- Magnet body of a spring-applied holding brake in a robot joint.
- Mounting face z = 0, rearward positive. The plate it sits on has a centring bore of 35, 1.2 deep, and three M3 threads on Ø59, at 60, 180 and 300 degrees from the top.
- A 30 mm shaft turns through the middle.
- Coil: potted ring, 53 × 39 × 4. Its two leads, in a 3.2 mm sleeve, go outward at 15 degrees from the top, counter-clockwise seen from the rear.
- Armature: steel ring 66 × 32 × 1.6, with its face at z = 6.7 when the brake is closed. The coil pulls it 0.2 mm on to this part.
- Six springs, 4 mm outside, push the armature away with 15.7 N each at a length of 5.2.
- 400 a year.

The body is the magnet's yoke, so it has to be soft iron or mild steel. I turn it from S235, 66 across to match the armature and 6.5 thick, which leaves the 0.2 mm gap.

The coil's groove is 39 to 53 and 4.3 deep. The floor under it stays 2.2 thick, because the coil's flux crosses there. A deeper groove would choke the pull.

The springs sit outside the coil, on a circle of 59.5, where the outer pole has iron to spare. Their pockets are 4.2 across and 5 deep. With the gap that makes the 5.2 mm at which each spring gives its 15.7 N. The three screw holes lie between them on nearly the same circle.

A 1 mm pilot of 34.95 centres the body, and its 32 mm bore clears the shaft by 1 mm a side. One radial hole of 3.2 lets the leads out between two pockets.

CAD program (build123d, mm):

```python
"""Brake body. x points to the top, and angles count from there toward y."""

import math
from build123d import *

EDGE = 0.3  # lead-in and broken edge
CLEAR = {2: 2.4, 2.5: 2.9, 3: 3.4}
BRAKE_D, BRAKE_ID, BRAKE_T, BRAKE_PILOT_D, BRAKE_PILOT_T = 66, 32, 6.5, 35, 1
COIL_ID, COIL_OD, COIL_DEPTH = 39, 53, 4.3  # the groove's floor carries the coil's whole flux
BRAKE_N = 3
BRAKE_PCD = 59
BRAKE_START = 60
BRAKE_SPRING_N, BRAKE_SPRING_PCD, BRAKE_POCKET_D, BRAKE_POCKET_DEPTH = 6, 59.5, 4.2, 5
BRAKE_LEAD_ANGLE = 15
BRAKE_LEAD_D = 3.2
BRAKE_LEAD_Z = 4


def circle_of(pcd, count, start=0):
    """Points evenly spaced on a circle."""
    turns = [math.radians(start + 360 * k / count) for k in range(count)]
    return [(pcd / 2 * math.cos(t), pcd / 2 * math.sin(t)) for t in turns]


BRAKE_HOLES = circle_of(BRAKE_PCD, BRAKE_N, BRAKE_START)
BRAKE_POCKETS = circle_of(BRAKE_SPRING_PCD, BRAKE_SPRING_N, 30)


def section(outside, inside=()):
    """The half section of a turned piece, in the XZ plane."""
    corners = [*outside, *(inside[::-1] or [(0, outside[-1][1]), (0, outside[0][1])])]
    with BuildSketch(Plane.XZ) as half:
        with BuildLine():
            Polyline([(c[0] / 2, c[1]) for c in corners], close=True)
        make_face()
        for d, z, size in (c for c in corners if len(c) == 3):
            chamfer(half.vertices().sort_by_distance((d / 2, z))[0], size)
    return half.sketch


def radial(diameter, z, count):
    """Frames on a cylinder about z, each with its own z pointing outward."""
    return [Rot(0, 0, 360 * k / count) * Pos(diameter / 2, 0, z) * Rot(0, 90, 0) for k in range(count)]


def band(outside, bore, z, width):
    """The half section of a plain ring."""
    return section([(outside, z), (outside, z + width)], [(bore, z), (bore, z + width)])


BRAKE_OUTSIDE = [(BRAKE_PILOT_D - 0.05, -BRAKE_PILOT_T, EDGE), (BRAKE_PILOT_D - 0.05, 0), (BRAKE_D, 0, EDGE), (BRAKE_D, BRAKE_T, EDGE)]
BRAKE_INSIDE = [(BRAKE_ID, -BRAKE_PILOT_T), (BRAKE_ID, BRAKE_T, EDGE)]

with BuildPart() as body:
    revolve(section(BRAKE_OUTSIDE, BRAKE_INSIDE), Axis.Z)
    revolve(band(COIL_OD, COIL_ID, BRAKE_T - COIL_DEPTH, COIL_DEPTH), Axis.Z, mode=Mode.SUBTRACT)
    with Locations((0, 0, BRAKE_T)), Locations(*BRAKE_POCKETS):
        Hole(BRAKE_POCKET_D / 2, BRAKE_POCKET_DEPTH)
    with Locations(*BRAKE_HOLES):
        Hole(CLEAR[3] / 2)
    with Locations(Rot(0, 0, BRAKE_LEAD_ANGLE)), Locations(*radial(BRAKE_D, BRAKE_LEAD_Z, 1)):
        Hole(BRAKE_LEAD_D / 2, (BRAKE_D - COIL_OD) / 2 + 1)

result = body.part
```
